The small motor of an RC steering servo turns at up to 13,500 rpm and stalls at 3.45 mN m; this gear takes its torque to a nylon wheel at a reduction of 6.5 to 1. The wheel has 52 teeth of module 0.3 and 20 degrees, with a profile shift of -0.4, runs at 9.0 mm centres and is 0.9 mm wide, from 1.7 to 2.6 mm above the motor's face. The shaft is 1.0 mm with a knurl of 1.03 mm and ends 3.5 mm above that face, the motor's boss rises 1.2 mm, and a fixed hood leaves a bore of 4.4 mm up to 3.8 mm. It runs in grease, and 100,000 are needed a year.

A ratio of 6.5 against 52 teeth means 8 teeth. So few are weak at the root, so they get a shift of +0.4, which matches the wheel's and keeps the centres at 9.0 mm. The tips come to 3.2 mm, well inside the hood.

The root circle is 1.95 mm and the bore 0.95, which leaves 0.5 mm of wall. That wall has to hold a press fit of 0.08 mm on the knurl, so the gear is metal. Brass C360 turns, drills and hobs cleanly from rod, and the tooth force is only 3.45 / 1.2 = 2.9 N.

The length of 2.0 mm fills the shaft from 1.5 mm to its end. It clears the motor's boss by 0.3 mm and overlaps the wheel on both sides, so height errors don't narrow the mesh. Teeth and bore run straight through, without a hub.

The model, in OpenSCAD:

```openscad
// Motor pinion. Its lower end is at z = 0, which is 1.5 mm above the motor's face.

$fn = 96;

MODULE = 0.3;
TEETH = 8;
SHIFT = 0.4;
ANGLE = 20;
THINNING = 0;
ADDENDUM = 0.95;  // in modules, like the thinning
TIP_CLEARANCE = 0.2;
ROOT_RISE = 0.35;
PINION_L = 2.0;
PINION_BORE = 0.95;
eps = 0.01;

step = 360 / TEETH;
base = MODULE * TEETH / 2 * cos(ANGLE);
tip = MODULE * (ADDENDUM + TEETH / 2 + SHIFT);
root = tip - (2 * ADDENDUM + TIP_CLEARANCE) * MODULE;
foot = root + ROOT_RISE * MODULE;
thickness = PI / 2 + 2 * SHIFT * tan(ANGLE) - THINNING;

function polar(radius, angle) = radius * [cos(angle), sin(angle)];
function involute(angle) = tan(angle) * 180 / PI - angle;
function half_angle(radius) =
    thickness / TEETH * 180 / PI + involute(ANGLE) - involute(acos(min(base / radius, 1)));

// Involute outline with round roots. A tooth points along +x.
module toothed() {
    start = max(base, foot);
    flank_steps = 12;
    tip_steps = 4;
    root_steps = 16;
    radii = concat(
        foot < base ? [foot] : [],
        [for (i = [0:flank_steps]) start + (tip - start) * pow(i / flank_steps, 2)]
    );
    last = len(radii) - 1;

    // round root, through both feet and the lowest point of the gap
    gap = step / 2 - half_angle(foot);
    half_chord = foot * sin(gap);
    rise = foot * cos(gap) - root;
    root_r = (half_chord * half_chord + rise * rise) / (2 * rise);
    spread = asin(half_chord / root_r);

    polygon([
        for (k = [0:TEETH - 1])
            let (middle = k * step, valley = middle + step / 2)
            each concat(
                [for (i = [0:last]) polar(radii[i], middle - half_angle(radii[i]))],
                [for (i = [1:tip_steps - 1])
                    polar(tip, middle + half_angle(tip) * (2 * i / tip_steps - 1))],
                [for (i = [last:-1:0]) polar(radii[i], middle + half_angle(radii[i]))],
                [for (i = [1:root_steps - 1])
                    polar(root + root_r, valley)
                    + polar(root_r, valley + 180 + spread * (1 - 2 * i / root_steps))]
            )
    ]);
}

difference() {
    linear_extrude(PINION_L) toothed();
    translate([0, 0, -eps]) cylinder(d = PINION_BORE, h = PINION_L + 2 * eps);
}
```
